Two of these links form the upper half of a folding knee in a switch. Datum: the knee pin's axis with the knee straight; x toward the link's fixed pivot.

- Knee pin: 5 mm, loose. The link is lowered over it at assembly, moving roughly along -x; after that, load keeps the pin pressed toward +x.
- Pivot at x 17.0: a riveted 3 mm tenon.
- Load: 460 N in compression per link.
- A 5 mm cross pin on the handle swings about (0.25, 5.3) at radius 22.5. After 21° of its swing it is at (11.0, -14.5). There it must meet the link and push the knee toward +y.
- Normally the link then turns 38° and lets the cross pin go on to 31.5°.
- If the contacts are welded, the link turns only about 12°. It must then stop the cross pin before 28°.
- Life: 20,000 operations.

The knee pin must enter sideways, so that end is an open fork. It is rounded to the pin, with one flank flared as a lead-in. The load seats the pin, and nothing needs to close the fork. On the knee pin's 5 x 1.5 mm, 460 N is about 61 MPa, and on the tenon's 3 x 1.5 mm about 102 MPa. Hardened C45 bears both, so 1.5 mm sheet is enough. The other end has a plain 3.1 mm hole for the tenon.

The safety function lies in a horn on the -y side. Its edge runs at about y -12, so the cross pin touches it at 21° and breaks the knee. If the link stops after 12°, the same edge still stands in the pin's way at about 25°, and the handle can go no further. After the full 38° the horn has swung clear.

Pin and horn rub at every opening, so the link is blanked in C45 and hardened. All its functions are in the outline, and one die cuts them together.

The model, in OpenSCAD:

```openscad
// Upper link.

$fn = 96;

PIN_D = 5;
PIN_PLAY = 0.1;
PIN_HOLE = PIN_D + PIN_PLAY;
LINK_PIVOT = [-5.5, 68];
KNEE = [1, 52.3];
UPPER_T = 1.5;
LINK_W = 8.5;
TENON_HOLE = 3.1;
UPPER_L = norm(LINK_PIVOT - KNEE);
FORK = PIN_HOLE / 2;
HORN = [[9.5, -12.2, 1.2], [18.2, -11.6, 1.2]];  // the handle's cross pin breaks the knee by this edge, and cannot pass it until the contacts have parted
// corners: x, y, fillet radius
UPPER_LINK = [
    [FORK, 1.7, FORK - 0.02],
    [FORK, -FORK, FORK - 0.02],
    [-3, -FORK, 0.8],
    [-3, -5.3, 1.5],
    each HORN,
    [UPPER_L + LINK_W / 2, -1.5, 4],
    [UPPER_L + LINK_W / 2, LINK_W / 2, 4.2],
    [-2.2, 6, 1],
    [-2.2, 3.7, 0.8]
];

function unit(v) = v / norm(v);
function xy(c) = [c[0], c[1]];

// Arc of radius r that rounds the corner p between its neighbours a and b
function fillet(a, p, b, r) =
    let (
        u = unit(a - p),
        v = unit(b - p),
        half = acos(u * v) / 2,
        centre = p + unit(u + v) * r / sin(half),
        start = p + u * r / tan(half) - centre,
        from = atan2(start[1], start[0]),
        turn = sign(u[1] * v[0] - u[0] * v[1]) * (180 - 2 * half),
        steps = ceil($fn * abs(turn) / 360)
    )
    [for (i = [0 : steps])
        let (t = from + turn * i / steps)
        centre + r * [cos(t), sin(t)]];

module rounded_polygon(corners) {
    n = len(corners);
    polygon([
        for (i = [0 : n - 1])
            each fillet(xy(corners[(i + n - 1) % n]), xy(corners[i]),
                        xy(corners[(i + 1) % n]), corners[i][2])
    ]);
}

linear_extrude(height = UPPER_T)
    difference() {
        rounded_polygon(UPPER_LINK);
        translate([UPPER_L, 0])
            circle(d = TENON_HOLE);
    }
```
